In a transformer's tap switch, one rotor carries a sprung copper bridge for each of three phases. Datum is the switch axis and the bridges' mid-plane.

- Shaft: 16 mm, ending 23 mm below the mid-plane. A 5 × 45 mm cross pin, 17 mm below it, lies parallel to one phase's direction.
- Bridges: 120° apart, each 30 mm wide, 14 mm high and 18 mm deep. The back stands at 52.2 mm radius and must be free to rock and to move 2 mm inward.
- Behind each bridge: a pin 9.8 mm across and 10 mm long, then a spring 9.3 mm across and 21.2 mm long, pressing with 48 N.
- Room: fixed contacts begin at 70 mm radius, and the switch base lies 12 mm above the mid-plane.

It turns ±30° with up to 3 N m, always dead. In service 10 kV stands between phases. It works in oil up to 100 °C. We build 600 a year.

Three phases at 10 kV share this part, so its body must be the insulation between them. I machine it from phenolic laminate rod, which also stands the hot oil.

The plate is 132 mm across and 22 mm thick, which leaves 4 mm to the fixed contacts and 1 mm under the base. Three scallops of 34 mm radius shape it into arms and lengthen the surface path from one bridge to the next.

Each pocket is 30.6 × 14.4 mm, so the bridge can rock, with 3.8 mm of wall above and below. Its floor at 50.2 mm radius gives the 2 mm of travel. A 10 mm bore runs on inward to 21 mm radius for pin and spring, and leaves 13 mm of laminate to the shaft.

The cross pin would run into a spring bore if it lay at the plate's mid-height. A 45 mm hub, 12 mm deep, carries it below. The pin presses on the hub with 3,000/(2 × 15.25 × 5 × 14.5) = 1.4 MPa.

The model, in OpenSCAD:

```openscad
// Rotor. The drive plate: for each phase a pocket, in which the bridge rocks until it lies on both contacts, and behind it a bore for pin and spring.

$fn = 192;

SHAFT_D = 16;
ROTOR_PIN_D = 5;
TAP_STEP = 15;
SECTORS = [330, 90, 210];
CONTACT_R = 76;
CONTACT_D = 12;
PLUNGER_D = 10;
SPRING_FLOOR = 21;
BRIDGE_W = 30;
BRIDGE_H = 14;
BRIDGE_DEPTH = 18;
BRIDGE_CROWN = 50;
ROTOR_D = 132;
ROTOR_H = 22;
ROTOR_Z = -80;
ROTOR_HUB_D = 45;
ROTOR_HUB_H = 12;
SCALLOP_R = 34;
BRIDGE_R = CONTACT_R * cos(TAP_STEP / 2)
    - sqrt(pow(CONTACT_D / 2 + BRIDGE_CROWN, 2) - pow(CONTACT_R * sin(TAP_STEP / 2), 2))
    + BRIDGE_CROWN - BRIDGE_DEPTH;
BRIDGE_TRAVEL = 2;
BRIDGE_FLOOR = BRIDGE_R - BRIDGE_TRAVEL;
BRIDGE_POCKET = [BRIDGE_W + 0.6, BRIDGE_H + 0.4];
BRIDGE_POCKET_R = 3.2;
ROTOR_PIN_Z = ROTOR_Z - (ROTOR_H + ROTOR_HUB_H) / 2;
CORNER_R = 3;
eps = 0.01;

module plan() {
    offset(r = CORNER_R) offset(delta = -CORNER_R)
        difference() {
            circle(d = ROTOR_D);
            for (sector = SECTORS)
                rotate(sector + 60) translate([ROTOR_D / 2, 0]) circle(SCALLOP_R);
        }
}

module bridge_pocket() {
    translate([BRIDGE_FLOOR, 0, 0])
        rotate([90, 0, 90])
            linear_extrude(BRIDGE_DEPTH)
                offset(r = BRIDGE_POCKET_R)
                    square(BRIDGE_POCKET - 2 * [BRIDGE_POCKET_R, BRIDGE_POCKET_R], center = true);
}

module plunger_bore() {
    translate([SPRING_FLOOR, 0, 0])
        rotate([0, 90, 0])
            cylinder(d = PLUNGER_D, h = BRIDGE_FLOOR);
}

difference() {
    union() {
        linear_extrude(ROTOR_H, center = true) plan();
        translate([0, 0, -ROTOR_H / 2 - ROTOR_HUB_H])
            cylinder(d = ROTOR_HUB_D, h = ROTOR_H / 2 + ROTOR_HUB_H);
    }
    translate([0, 0, -ROTOR_H / 2 - ROTOR_HUB_H - eps])
        cylinder(d = SHAFT_D, h = ROTOR_H + ROTOR_HUB_H + 2 * eps);
    for (sector = SECTORS)
        rotate([0, 0, sector]) {
            bridge_pocket();
            plunger_bore();
        }
    translate([0, 0, ROTOR_PIN_Z - ROTOR_Z])
        rotate([90, 0, 0])
            cylinder(d = ROTOR_PIN_D, h = ROTOR_D, center = true);
}
```
